- Fixed foot of a palletizing arm, between the carriage of its track and the reducer that turns it. Datum: swivel axis on the carriage.
- Carriage: M20 threads at (±262, ±225) and (±185, ±310), 12 mm dowels at (265, 315) and (-265, -315).
- Reducer, at z = 185: face 340 mm across, 138 mm centre bore, twelve M16 on a 280 circle, the first at 15°, and a 12 mm hole at (0, 150), from which old grease leaves through the base. Its case, 420 across, turns from z = 193 up; the case's flange, 500 across, begins at z = 247, with screw heads under it down to z = 235.
- Turret, on that flange: its table, 560 across, turns from z = 275 up. A 10 mm pin through its reamed hole at (268, 0) into one in the base finds the swivel's zero.
- A cable tube with a 104 mm shoulder stands on the axis, screwed from below with four M6 on a 122 circle.
- Fourteen cables and hoses come in through a connector plate, 280 x 290, upright at x = 420 from z = 10 to 300, and go up the tube. Six M6 hold the plate, at y = ±125 and z = 35, 155 and 275.
- Loads: 11 kN m about the axis, about 25 kN m of tilting.
- Yearly need: 60.

The base is a short, stiff drum that also has to be a cable duct. Ductile iron, sand cast, gives both in one piece; then foot and reducer seat are milled.

The drum is 460 mm outside and 410 inside. Its deck is 35 mm thick, and a ring 6 mm high and 137.96 across centres the reducer's bore. The twelve screws go in from below. The torque asks 11 / 0.14 / 12 = 6.5 kN of each, across it, and the tilting pulls the farthest with 4 × 25 / (12 × 0.28) = 30 kN. Tightened to 80 kN, as class 8.8 allows, an M16 bears that pull, and the twelve grip with 12 × 80 × 0.12 = 115 kN, against 79 from the torque.

The foot is 600 x 700 x 42 mm, cut back between the bolts. The arm turns, so the 25 kN m of tilting can come from any side. Over a corner, the farthest bolt takes 25 × 10⁶ × √((262 / 411,000)² + (225 / 587,000)²) = 18.6 kN, little for an M20.

At the front a box carries the connector plate. A duct, 188 x 87 mm inside, leads from it into the open drum, where the lines have room to bend upward before they enter the tube.

The model, in build123d:

```python
"""Base."""

import math
from collections import defaultdict, namedtuple
from functools import cache
from build123d import *

stock = 3  # on the machined faces of castings
draft = 1.5
fit = 0.04
edge_break = (0.6, 45)
pitches = {4: 0.7, 5: 0.8, 6: 1, 8: 1.25, 10: 1.5, 12: 1.75, 16: 2, 20: 2.5, 24: 3}
clearance = {4: 4.5, 5: 5.5, 6: 6.6, 8: 9, 10: 11, 12: 13.5, 16: 17.5, 20: 22, 24: 26}
tooling_d, tooling_recess = 8, (24, 8)  # holes by which large pieces are held for milling
master_d = 10
swivel_master_r = 268
swivel_carrier = 340
swivel_flange = 500
swivel_bore = 138
swivel_inner_circle = 280
swivel_drain_at, swivel_drain_z, drain_boss = (0, 150), 165, (28, 256)  # old grease leaves through carrier and deck, whose joint has flange sealant; boss: diameter, reach
cable_tube_d = 100
cable_tube_circle = 122
base_foot, base_waist, base_bolts, base_dowel = (600, 700, 42), (260, 45), ((262, 225), (185, 310)), (265, 315)
base_barrel, base_rim, base_room, base_deck = 460, 500, 410, (150, 185)
connector_box, connector_wall, connector_screws = ((310, 420), 280, 300), 16, (250, 120)
duct = (220, 135)
master_ear = (70, 40, 12, 246, 268)  # on the connector box, under the turret's table
box_stubs, box_stub_y = ((335, 34, 20), (388, 44, 70)), 105  # x, diameter and height of the bosses on the connector box
HERE, OVER = Location(), Rot(180, 0, 0)
FAR = Rot(-90, 0, 0)
RIGHT = Rot(0, 90, 0)
MIDDLE = [(0, 0)]


def polar(r, angle, about=(0, 0)):
    return about[0] + r * math.cos(math.radians(angle)), about[1] + r * math.sin(math.radians(angle))


def ring(d, count, start=0, about=(0, 0)):
    return [polar(d / 2, start + k * 360 / count, about) for k in range(count)]


def row(pitch, count):
    return [(k - (count - 1) / 2) * pitch for k in range(count)]


def grid(dx, dy, nx=2, ny=2, about=(0, 0)):
    return [(about[0] + x, about[1] + y) for x in row(dx, nx) for y in row(dy, ny)]


def way(frame, local=(0, 0, 1)):
    """A direction of a frame, seen from outside it."""
    return [round(v, 6) + 0.0 for v in (frame * Pos(*local)).position - frame.position]


def spot(frame, x=0, y=0, z=0):
    return [round(v, 4) + 0.0 for v in (frame * Pos(x, y, z)).position]


Drilled = namedtuple("Drilled", "at along d depth kind pitch")
Faced = namedtuple("Faced", "frame size inner spigot", defaults=(0, 0))  # size: a diameter or (x, y); inner: hole or spigot in it; spigot: its height
Bored = namedtuple("Bored", "frame d depth cored lead", defaults=(edge_break,))


def holes(points, z, d, depth, kind="through", frame=HERE, pitch=None):
    """Holes that go down from z. kind: through, ream, flat (a counterbore), sink, thread (through) or blind (a thread of that depth)."""
    return [Drilled(spot(frame, x, y, z), way(frame, (0, 0, -1)), d, depth, kind, pitch or pitches.get(d)) for x, y in points]


def tooling(points, z0, z1, frame=HERE, recess=False):
    """Holes for the screws that hold a piece on the table; a recess keeps their heads under a face that is milled."""
    return holes(points, z1, tooling_d, z1 - z0, "tooling", frame) + (holes(points, z1, *tooling_recess, "recess", frame) if recess else [])


def tap_drill(hole):
    """Diameter and full depth of the hole under a thread."""
    return round(hole.d - hole.pitch - 0.01, 1), hole.depth + 2 * hole.pitch


def drill_point(d):
    return d / 2 / math.tan(math.radians(59))


def drill(table):
    """Takes a table of holes out of the part that is being built."""
    cutters = defaultdict(list)
    for hole in table:
        plane = Plane(hole.at, z_dir=hole.along)
        if hole.kind == "sink":
            cutters["sink"].append(Solid.make_cone(hole.d / 2, hole.d / 2 - hole.depth, hole.depth, plane))
            continue
        cutters[hole.kind].append(Solid.make_cylinder(hole.d / 2, hole.depth, plane))
        if hole.kind == "blind":
            core, deep = tap_drill(hole)
            cutters["core"].append(Solid.make_cylinder(core / 2, deep, plane))
            cutters["point"].append(Solid.make_cone(core / 2, 0, drill_point(core), plane.offset(deep)))
        if hole.kind == "recess":
            cutters["point"].append(Solid.make_cone(hole.d / 2, 0, drill_point(hole.d), plane.offset(hole.depth)))
    for group in cutters.values():
        add(group, mode=Mode.SUBTRACT)


def machine(table):
    """Takes the stock off the faces and out of the bores of the part that is being built."""
    for cut in table:
        plane = Plane(cut.frame)
        if isinstance(cut, Bored):
            chips = Solid.make_cylinder(cut.d / 2, cut.depth + 0.5, plane.offset(-cut.depth))
            deep, angle = cut.lead
            chips = chips.fuse(Solid.make_cone(cut.d / 2, cut.d / 2 + (deep + 0.5) * math.tan(math.radians(angle)), deep + 0.5, plane.offset(-deep)))
        elif isinstance(cut.size, tuple):
            chips = Solid.extrude(rounded_face(*cut.size, 10, plane), plane.z_dir * (stock + 1))
        else:
            chips = Solid.make_cylinder(cut.size / 2, max(cut.spigot, stock) + 1, plane)
            chips = chips.cut(Solid.make_cylinder(cut.inner / 2, cut.spigot + 2, plane)) if cut.spigot else chips
        add(chips, mode=Mode.SUBTRACT)


def lathe_sketch(points):
    with BuildSketch(Plane.XZ) as half:
        Polygon(*[(d / 2, z) for d, z in points], align=None)
    return half.sketch


def rounded_face(w, h, r, plane=Plane.XY):
    face = Face.make_rect(w, h)
    return plane * face.fillet_2d(r, face.vertices())


def slab(w, h, r, z0, z1, at=(0, 0), frame=HERE):
    plane = Plane(frame * Pos(*at, z0))
    return Solid.extrude(rounded_face(w, h, r, plane), plane.z_dir * (z1 - z0))


def rod(d, z0, z1, at=(0, 0), frame=HERE):
    return Solid.make_cylinder(d / 2, abs(z1 - z0), Plane(frame * Pos(*at, min(z0, z1))))


def boss(d, z0, z1, parting, at=(0, 0)):
    """A round boss that is widest at the parting."""
    lean = math.tan(math.radians(draft))
    up, down = (Solid.make_cone(d / 2, d / 2 - abs(z - parting) * lean, abs(z - parting), Plane((*at, parting), x_dir=(0, 1, 0), z_dir=(0, 0, z - parting))) for z in (z1, z0))
    return up.fuse(down)


base_bolt_points = [p for x, y in base_bolts for p in grid(2 * x, 2 * y)]
base_dowel_points = [base_dowel, (-base_dowel[0], -base_dowel[1])]
connector_face = Pos(connector_box[0][1], 0, connector_box[2] / 2 + 5) * RIGHT * Rot(0, 0, 90)  # x across, y up
connector_size = (connector_box[1], connector_box[2] - 10)
connector_opening = (connector_size[0] - 56, connector_size[1] - 2 * connector_wall)
connector_points = grid(connector_screws[0], connector_screws[1], 2, 3)
base_tooling = grid(430, 510)
drain_seat = Pos(0, drain_boss[1], swivel_drain_z) * FAR
base_cuts = [
    Faced(OVER, (base_foot[0] + 20, base_foot[1] + 20)),
    Faced(Pos(0, 0, base_deck[0]) * OVER, swivel_inner_circle + 50, cable_tube_d),
    Bored(Pos(0, 0, base_deck[0]) * OVER, cable_tube_d + 4, base_deck[1] - base_deck[0] + 10, cable_tube_d - 2),
    Faced(Pos(0, 0, base_deck[1] + 6), swivel_bore + 16, cable_tube_d),
    Faced(Pos(0, 0, base_deck[1]), swivel_carrier + 16, swivel_bore - fit, 6),
]
base_holes = (
    holes(base_bolt_points, base_foot[2], clearance[20], base_foot[2]) + holes(base_bolt_points, base_foot[2], 40, 2, "flat")
    + holes(base_dowel_points, base_foot[2], 12, base_foot[2], "ream")
    + holes([(swivel_master_r, 0)], master_ear[4], master_d, master_ear[4] - master_ear[3], "ream")
    + holes(ring(swivel_inner_circle, 12, 15), base_deck[1], clearance[16], base_deck[1] - base_deck[0])
    + holes(ring(cable_tube_circle, 4), 0, 6, 12, "blind", Pos(0, 0, base_deck[0]) * OVER)
    + holes(connector_points, 0, 6, 14, "blind", connector_face)
    + holes([swivel_drain_at], base_deck[1], 12, base_deck[1] - swivel_drain_z + 5, "recess") + holes(MIDDLE, 0, 10, 12, "blind", drain_seat) + holes(MIDDLE, 0, 8, drain_boss[1] - swivel_drain_at[1], frame=drain_seat)
    + tooling(base_tooling, -base_foot[2], 0, OVER, True)
)


@cache
def base_casting():
    (x0, x1), wide, high = connector_box
    under, top = base_deck
    with BuildPart() as base:
        with BuildSketch(Plane.XY.offset(-stock)) as foot:
            Rectangle(*base_foot[:2])
            for turn, half in ((90, base_foot[0] / 2), (0, base_foot[1] / 2), (180, base_foot[1] / 2)):
                with Locations(Rot(0, 0, turn) * Pos(0, half)):
                    Trapezoid(base_waist[0], base_waist[1], 55, rotation=180, align=(Align.CENTER, Align.MIN), mode=Mode.SUBTRACT)
            fillet(foot.vertices(), 22)
        extrude(amount=base_foot[2] + stock)
        barrel = [(0, 20), (base_barrel + 40, 20), (base_barrel + 40, 48), (base_barrel, 68), (base_barrel - 10, 130), (base_rim, 146), (base_rim, top - 16), (base_rim - 12, top - 10)]
        seat = [(swivel_carrier + 8, top - 8), (swivel_carrier + 2, top + stock), (swivel_bore + 8, top + stock), (swivel_bore + 7, top + 6 + stock), (0, top + 6 + stock)]
        revolve(lathe_sketch(barrel + seat), Axis.Z)
        add(slab(duct[0], duct[1] - 12, 24, 150, x0 + 10, (0, duct[1] / 2 + 6), RIGHT * Rot(0, 0, 90)))
        add(slab(*connector_size, 20, x0 - x1, 0, frame=connector_face))
        add(slab(*master_ear, (swivel_flange / 2 + 5 + master_ear[0] / 2, 0)))
        add([boss(d, high - 10, high + h, high - 5, (x, box_stub_y)) for x, d, h in box_stubs])
        add(rod(drain_boss[0], swivel_carrier / 2 - drain_boss[1], 0, frame=drain_seat))
        room = [(0, -10), (base_room, -10), (base_room, under - 20), (base_room - 30, under + 3), (swivel_inner_circle + 46, under + 3), (swivel_inner_circle + 40, under - stock), (cable_tube_d - 2, under - stock), (cable_tube_d - 2, top + 20), (0, top + 20)]
        revolve(lathe_sketch(room), Axis.Z, mode=Mode.SUBTRACT)
        add(slab(duct[0] - 2 * connector_wall, duct[1] - 3 * connector_wall, 14, 150, x0 + 30, (0, duct[1] / 2 + 8), RIGHT * Rot(0, 0, 90)), mode=Mode.SUBTRACT)
        add(slab(*connector_opening, 14, x0 - x1 + connector_wall, 5, frame=connector_face), mode=Mode.SUBTRACT)
    return base.part


casting = base_casting()
cuts = base_cuts
table = base_holes

with BuildPart() as piece:
    add(casting)
    machine(cuts)
    drill(table)

result = piece.part
```
